- Holds the lower end of an exoskeleton's upper-arm link against the arm, just above the elbow.
- Datum: the arm's axis. Arm radius 49 mm, with a 3 mm pad on it. The link's inner face is 59 mm out; the link is 20 mm wide and 6 mm thick, with a slot for M4 screws along it.
- Strap: 25 mm webbing, 1.5 mm thick, round the arm from one side of the cuff to the other.
- The cuff must slide 6.5 mm up past two neighbours. A saddle straddles the link, its cheeks ending 2.5 mm outward of the link's inner face. An M3 nut with a 7 mm washer stands on that inner face, and its screw tip projects 6 mm. At the top of the slide, the washer's edge is 5 mm below the cuff's upper edge.
- Two 1.4 mm sensor cables run along the link's inner face, 7 mm to the rear of its middle.
- Load: 195 N fore and aft, from the peak elbow torque with the link's two cuffs set closest together.
- Worn over clothing, with sweat. 20 a year.

At 20 a year a curved shell with built-in strap bars suits nylon powder printing: no mould, and no supports inside the slots.

The shell has a 52 mm inside radius to take the pad, and spans 56° each way, leaving the arm's inner side to the strap. It is 42 mm wide with a 4 mm wall. If one 5 mm strap bar, built in at both ends, takes all 195 N, it sees 195 × 26 / 12 / 12.3 = 34 MPa. PA12 bears about 48 MPa.

Two ribs, 20.4 mm apart and 4 mm high, keep the link in line. Two M4 inserts at 16 mm pitch take the screws. The strap passes round 5 mm bars in 26 mm slots.

For the upward slide, the ribs are cut away over the top 6.5 mm. A bay 8.5 mm wide and 5 mm deep goes right through the seat, so the screw's tip can't stop the cuff. A 3.6 × 2 mm groove carries the cables.

The part in FreeCAD (millimetres):

```python
"""Lower cuff. The arm's axis is z, which points up the arm; the link lies toward +x, and +y is forward."""

import math
import FreeCAD as App
import Part
from FreeCAD import Vector

ENCODER_LANE, ENCODER_WAY = -7, (3.6, 2)  # the sensor cables run behind the link
LINK_W = 20
SADDLE_W = 36
CUFF_R, CUFF_WALL, CUFF_W, CUFF_SEAT = 52, 4, 42, 59  # seat: from the arm's axis to the link
CUFF_SPAN, CUFF_NOTCH, CUFF_BAR = 56, 41, 47.5  # degrees
STRAP_BAR_D = 5
CUFF_SCREW_PITCH = 16
RIB_W, RIB_H, LINK_PLAY = 6.5, 4, 0.4
LOWER_CUFF_RISE, NUT_BAY = 6.5, (8.5, 5, 8)  # the cuff slides so far up under the saddle; the bay clears the M3 nut and its screw
STRAP_SLOT = 26


def polar(radius, angle):
    return Vector(radius * math.cos(math.radians(angle)), radius * math.sin(math.radians(angle)), 0)


def sector(r0, r1, start, end):
    middle = (start + end) / 2
    return Part.Face(Part.Wire([
        Part.makeLine(polar(r0, start), polar(r1, start)),
        Part.Arc(polar(r1, start), polar(r1, middle), polar(r1, end)).toShape(),
        Part.makeLine(polar(r1, end), polar(r0, end)),
        Part.Arc(polar(r0, end), polar(r0, middle), polar(r0, start)).toShape(),
    ]))


def layer(face, z0, z1):
    """A face's solid between two heights."""
    return face.translated(Vector(0, 0, z0)).extrude(Vector(0, 0, z1 - z0))


BAR_R = CUFF_R + CUFF_WALL / 2  # the strap bars lie in the middle of the cuffs' wall


def cuff(span, notch, bar, seat, rib):
    half = (LINK_W + LINK_PLAY) / 2
    # the shell, and a seat with two ribs that keep the link in line
    back, top, side_y = CUFF_R - 4, seat + rib, half + RIB_W
    points = [(back, -side_y), (top, -side_y), (top, -half), (seat, -half),
              (seat, half), (top, half), (top, side_y), (back, side_y), (back, -side_y)]
    profile = Part.Face(Part.makePolygon([Vector(x, y, 0) for x, y in points]))
    block = layer(profile, -CUFF_W / 2, CUFF_W / 2)
    block = block.makeFillet(1.5, [e for e in block.Edges
                                   if abs(e.CenterOfMass.x - top) < 0.01 and abs(e.Length - CUFF_W) < 0.01])
    block = block.cut(Part.makeCylinder(BAR_R, CUFF_W + 2, Vector(0, 0, -CUFF_W / 2 - 1)))
    shell = layer(sector(CUFF_R, CUFF_R + CUFF_WALL, -span, span), -CUFF_W / 2, CUFF_W / 2)
    piece = shell.fuse(block).removeSplitter()

    for side in (-1, 1):
        piece = piece.cut(Part.makeCylinder(2.5, top - back + 2, Vector(back - 1, 0, side * CUFF_SCREW_PITCH / 2), Vector(1, 0, 0)))  # for M4 inserts
    piece = piece.makeFillet(3, [e for e in piece.Edges
                                 if isinstance(e.Curve, Part.Line)
                                 and abs(e.CenterOfMass.y) > half + RIB_W + 1
                                 and abs(e.Length - CUFF_WALL) < 0.01])
    for side in (-1, 1):  # a notch between two horns, and the bar that the strap goes round
        piece = piece.cut(layer(sector(CUFF_R - 1, CUFF_R + CUFF_WALL + 1, *sorted((side * notch, side * 90))), -STRAP_SLOT / 2, STRAP_SLOT / 2))
        length = STRAP_SLOT + 6
        piece = piece.fuse(Part.makeCylinder(STRAP_BAR_D / 2, length, polar(BAR_R, side * bar) - Vector(0, 0, length / 2)))
    return piece.removeSplitter()


piece = cuff(CUFF_SPAN, CUFF_NOTCH, CUFF_BAR, CUFF_SEAT, RIB_H)
piece = piece.cut(Part.makeBox(2 * ENCODER_WAY[1], ENCODER_WAY[0], CUFF_W,
                               Vector(CUFF_SEAT - ENCODER_WAY[1], ENCODER_LANE - ENCODER_WAY[0] / 2, -CUFF_W / 2)))
piece = piece.cut(Part.makeBox(RIB_H, 2 * SADDLE_W, LOWER_CUFF_RISE,
                               Vector(CUFF_SEAT, -SADDLE_W, CUFF_W / 2 - LOWER_CUFF_RISE)))
piece = piece.cut(Part.makeBox(2 * NUT_BAY[2], NUT_BAY[0], NUT_BAY[1],
                               Vector(CUFF_SEAT - NUT_BAY[2], -NUT_BAY[0] / 2, CUFF_W / 2 - NUT_BAY[1])))

result = piece.removeSplitter()
Part.show(result)
```
